- Sits inside a drone's nylon body wall and receives two bolts that clamp a reinforcing plate to the outside.
- Stack from outside: 3 mm aluminium plate, 3 mm nylon wall, then this part.
- Bolts: M8 x 20, level with each other, 20 mm apart. Nobody can hold a spanner inside.
- Datum: midway between the bolts, on the wall's inner face. A frame rail's underside is 11 mm above, and the top of a screw boss as little as 9 mm below; there is 30 mm of room inward and 19 mm to each side.
- At full thrust the joint may try to slide with 2.4 kN across the pair. Clamping should resist it without crushing the nylon.
- Damp, with fertiliser salts.
- 12,000 a year.

Two loose nuts would turn, and their washers would press on little nylon. A single tapped bar solves both: each bolt stops the bar turning while the other is tightened.

Only the plate's face on the wall resists sliding, as the bar is held by nothing but the bolts. With friction of 0.2 there, 2.4 kN needs 2,400 / 0.2 = 12 kN of clamping, or 6 kN a bolt. A 36 x 16 mm face, less its two holes, has about 475 mm², so the nylon sees 25 MPa. Two 16 mm washers would give 41. The wall's glass-filled nylon bears about 100 MPa even when damp, so the bar doesn't crush it. But nylon creeps under a lasting load, and may shed a third of the clamping or more. So tighten each bolt to 10 kN, with about 16 N m; the nylon then sees 20,000 / 475 = 42 MPa at first. A clamped joint kept warm and damp for some weeks has yet to show that 6 kN a bolt remains.

The 16 mm height leaves 3 mm under the rail and 1 mm over the highest screw boss. At 12 mm thick, the bar gives each M8 thread one and a half diameters, and the 20 mm bolt passes right through it.

The section is stock 6061-T6 flat bar, so the work is one saw cut, two holes drilled and tapped in a jig, and anodising against the salts.

CAD program (CadQuery, mm):

```python
"""Backing bar. The origin is its middle: x runs from bolt to bolt, y up and z outward, so the brief's datum is at z = 6."""

import cadquery as cq

SIDES = (1, -1)
LOW_BOLTS, BACKING_BAR = [(s * 10, -50.5) for s in SIDES], (36, 16, 12)  # the M8 bolts' places, of which only the first figure, along the bar, is used here; the bar's length, height and thickness

bar = (
    cq.Workplane("XY")
    .box(*BACKING_BAR)
    .pushPoints([(x, 0) for x, _ in LOW_BOLTS])
    .circle(8 / 2)
    .cutThruAll()
)

result = bar
```
